Take the front face of a 60 mm square gear housing as zero, forward positive: this part closes it, carries the output bearing and bolts the gearhead to a machine by a NEMA 23 face (5 mm holes on a 47.14 mm square, pilot 38.1 x 1.6 mm). The output shaft ends at 38.4 mm and must stand out 25.4 mm, its 6001 bearing (28 x 8 mm) lies from -3 to 5 mm with 332 N across and 200 N either way along it, a 10 x 22 x 7 mm seal keeps the grease in, and a planet cage turns behind -7 mm. The housing is the ring gear, and its corners are notched from 19 mm off both centre lines outward, so that the mounting screws go in from behind. Its bore is 51 mm and opens to 52 mm over the last 0.9 mm, to let in a 48 x 1.5 mm O-ring; four M4 x 45 screws come from the front at (15, 25) and its quarter turns with their tips at -38 mm, and 3 mm dowels sit at (-15, 25) and (15, -25); we build 2,500 a year.

The shaft's length puts the mounting face at 13 mm. Square 6061-T6 bar gives the 60 mm outside, and one turned piece then keeps pilot, bearing and seal on one axis.

The bearing seat is 27.99 mm, 0.01 mm tight. An outward pull on the shaft ends on a shoulder at 5 mm, and an inward push on a circlip, whose groove lies just behind the bearing. To reach that far the flange has a boss 6.2 mm long, which stops 0.8 mm short of the cage. Its outside, 50.98 mm, centres the housing and carries an O-ring groove.

The seal sits in a 22 mm bore, 0.3 mm below the pilot's front. Its stop is bored 20 mm, so the shaft's circlip can pass before the seal goes in.

Counterbores 6 mm deep sink the screw heads 2 mm below the face, so the flange lies flat on the machine.

The part in CadQuery (millimetres):

```python
"""Output flange. z = 0 lies on the ring gear; the front is a NEMA 23 face."""

import math
import cadquery as cq

NEMA_PITCH = 47.14
NEMA_HOLE = 5
NEMA_PILOT = 38.1
NEMA_PILOT_H = 1.6
NEMA_HOLES = [(sx * NEMA_PITCH / 2, sy * NEMA_PITCH / 2) for sx, sy in ((1, 1), (-1, 1), (-1, -1), (1, -1))]
LEAD_IN = 0.3  # chamfer on bores, spigots and the mouths of holes
DRILL_ANGLE = 118
M4_CLEAR = 4.5
M4_CBORE = 7.5
SEAT_FIT = 0.01  # bearing seats: so much tight where the outer ring is fixed, so much loose where it slides under a wave washer
DOWEL_FIT = 0.02
REAM_STOCK = 0.2
CASE_SQ, CASE_D = 60, 80
ADAPTER_L = 42.5
RING_L = 30.5
FLANGE_T = 13
CAGE_GAP = 0.8
SPIGOT_D, SPIGOT_L, SPIGOT_PLAY, SPIGOT_END_GAP = 51, 5, 0.02, 0.2
SEAL_D = 22
SEAL_W = 7
SEAL_SUNK = 0.3
SEAL_LEAD_L, SEAL_STOP_D = 0.9, 20  # length of the lead-ins on shaft and bore; the circlip passes the seal's stop
OUT_RELIEF_D, OUT_RELIEF_L = 24, 0.6  # only the outer ring touches the flange's shoulder
ORING_GROOVE_D = 48.7
ORING_GROOVE_W = 2
RING_MOUTH_L = 0.9
LOBE_X, LOBE_Y = 15, 25  # screws and dowels run through the lobes beside the ring's notches
CASE_HOLES = [(LOBE_X, LOBE_Y), (-LOBE_Y, LOBE_X), (-LOBE_X, -LOBE_Y), (LOBE_Y, -LOBE_X)]
DOWEL_HOLES = [(-LOBE_X, LOBE_Y), (LOBE_X, -LOBE_Y)]
CASE_CBORE_DEPTH = 6
DOWEL_D = 3
DOWEL_DEPTH, DOWEL_DRILL_DEPTH = 6.5, 7.5
PLANET_W, MESH_W = 12, 13
PIN_L = 24
PIN_SEATED = 4.2
THRUST_T = 0.5
PLANET_END_PLAY = 0.2
POCKET_L = PLANET_W + 2 * THRUST_T + PLANET_END_PLAY
FRONT_CHEEK_T = 5.2
REAR_CHEEK_T = PIN_L - POCKET_L - PIN_SEATED
CARRIER_SHOULDER_L = 4
REAR_SHOULDER_L = 1
GEAR_SEAT, GEAR_BEARING_W = 28, 8  # 6001: one locates the pinion and closes the grease room there, one locates the carrier
CARRIER_BEARING_W = 7  # 6804, behind the planets; its outer ring slides in the adapter
BORE_GROOVE_D = 29.4
BORE_GROOVE_W = 1.3
X_RING = ADAPTER_L
X_MESH = X_RING + SPIGOT_L + SPIGOT_END_GAP
X_PLANET = X_MESH + (MESH_W - PLANET_W) / 2
X_POCKET = X_PLANET - (POCKET_L - PLANET_W) / 2
X_CARRIER = X_POCKET - REAR_CHEEK_T - REAR_SHOULDER_L - CARRIER_BEARING_W
X_OUTPUT_BEARING = X_POCKET + POCKET_L + FRONT_CHEEK_T + CARRIER_SHOULDER_L
X_FLANGE = X_RING + RING_L
X_FACE = X_FLANGE + FLANGE_T
X_SEAL = X_FACE + NEMA_PILOT_H - SEAL_SUNK
POCKET_FROM = X_POCKET - X_CARRIER
CAGE_TO = POCKET_FROM + POCKET_L + FRONT_CHEEK_T
FLANGE_BOSS_L = X_FLANGE - X_CARRIER - CAGE_TO - CAGE_GAP
FLANGE_GROOVE_FROM = X_OUTPUT_BEARING - BORE_GROOVE_W - X_FLANGE
FLANGE_SHOULDER = X_OUTPUT_BEARING + GEAR_BEARING_W - X_FLANGE
SEAL_FLOOR = X_SEAL - SEAL_W - X_FLANGE


def slope(degrees):
    return math.tan(math.radians(degrees))


def turned(*points):
    """A half section from (diameter, z) points, revolved about z."""
    section = cq.Workplane("XZ").polyline([(d / 2, z) for d, z in points]).close()
    return section.revolve(360, (0, 0, 0), (0, 1, 0))


def drilled(d, depth, drill=None, drill_depth=None):
    """A hole along -z with a chamfered mouth. If blind, it ends in the point of its drill, which runs on past a tap or reamer."""
    points = [(0, 0), (d + 2 * LEAD_IN, 0), (d, -LEAD_IN), (d, -depth)]
    if drill:
        points += [(drill, -depth), (drill, -drill_depth)] if drill < d else []
        points += [(0, points[-1][1] - drill / 2 / slope(DRILL_ANGLE / 2))]
    else:
        points += [(0, -depth)]
    return turned(*points)


def dowel_seat():
    return drilled(DOWEL_D - DOWEL_FIT, DOWEL_DEPTH, DOWEL_D - REAM_STOCK, DOWEL_DRILL_DEPTH)


def on_top(hole, points, z):
    return cq.Workplane("XY", origin=(0, 0, z)).pushPoints(points).eachpoint(lambda loc: hole.val().moved(loc), True)


def underneath(hole, points, z):
    return on_top(hole.rotate((0, 0, 0), (1, 0, 0), 180), points, z)


def o_ring_groove(start):
    """Squeezes the cord by 23 %, and is filled to 77 %."""
    end = start + ORING_GROOVE_W
    return turned((ORING_GROOVE_D, start), (SPIGOT_D, start), (SPIGOT_D, end), (ORING_GROOVE_D, end))


c, top, spigot, seat = LEAD_IN, FLANGE_T + NEMA_PILOT_H, SPIGOT_D - SPIGOT_PLAY, GEAR_SEAT - SEAT_FIT
flange = (
    turned((seat + 2 * c, -FLANGE_BOSS_L), (spigot - 2 * c, -FLANGE_BOSS_L), (spigot, c - FLANGE_BOSS_L), (spigot, 0),
           (CASE_D, 0), (CASE_D, FLANGE_T), (NEMA_PILOT, FLANGE_T), (NEMA_PILOT, top - c), (NEMA_PILOT - 2 * c, top),
           (SEAL_D + 2 * c, top), (SEAL_D, top - SEAL_LEAD_L), (SEAL_D, SEAL_FLOOR), (SEAL_STOP_D, SEAL_FLOOR),
           (SEAL_STOP_D, FLANGE_SHOULDER + OUT_RELIEF_L), (OUT_RELIEF_D, FLANGE_SHOULDER + OUT_RELIEF_L),
           (OUT_RELIEF_D, FLANGE_SHOULDER), (seat, FLANGE_SHOULDER), (seat, c - FLANGE_BOSS_L))
    .cut(o_ring_groove(-RING_MOUTH_L - ORING_GROOVE_W))
    .intersect(cq.Workplane("XY").box(CASE_SQ, CASE_SQ, 2 * top))
    .cut(cq.Workplane("XY", origin=(0, 0, FLANGE_GROOVE_FROM)).circle(BORE_GROOVE_D / 2).extrude(BORE_GROOVE_W))
    .cut(on_top(drilled(NEMA_HOLE, FLANGE_T), NEMA_HOLES, FLANGE_T))
    .copyWorkplane(cq.Workplane("XY", origin=(0, 0, FLANGE_T)))
    .pushPoints(CASE_HOLES)
    .cboreHole(M4_CLEAR, M4_CBORE, CASE_CBORE_DEPTH)
    .cut(underneath(dowel_seat(), DOWEL_HOLES, 0))
)

result = flange
```
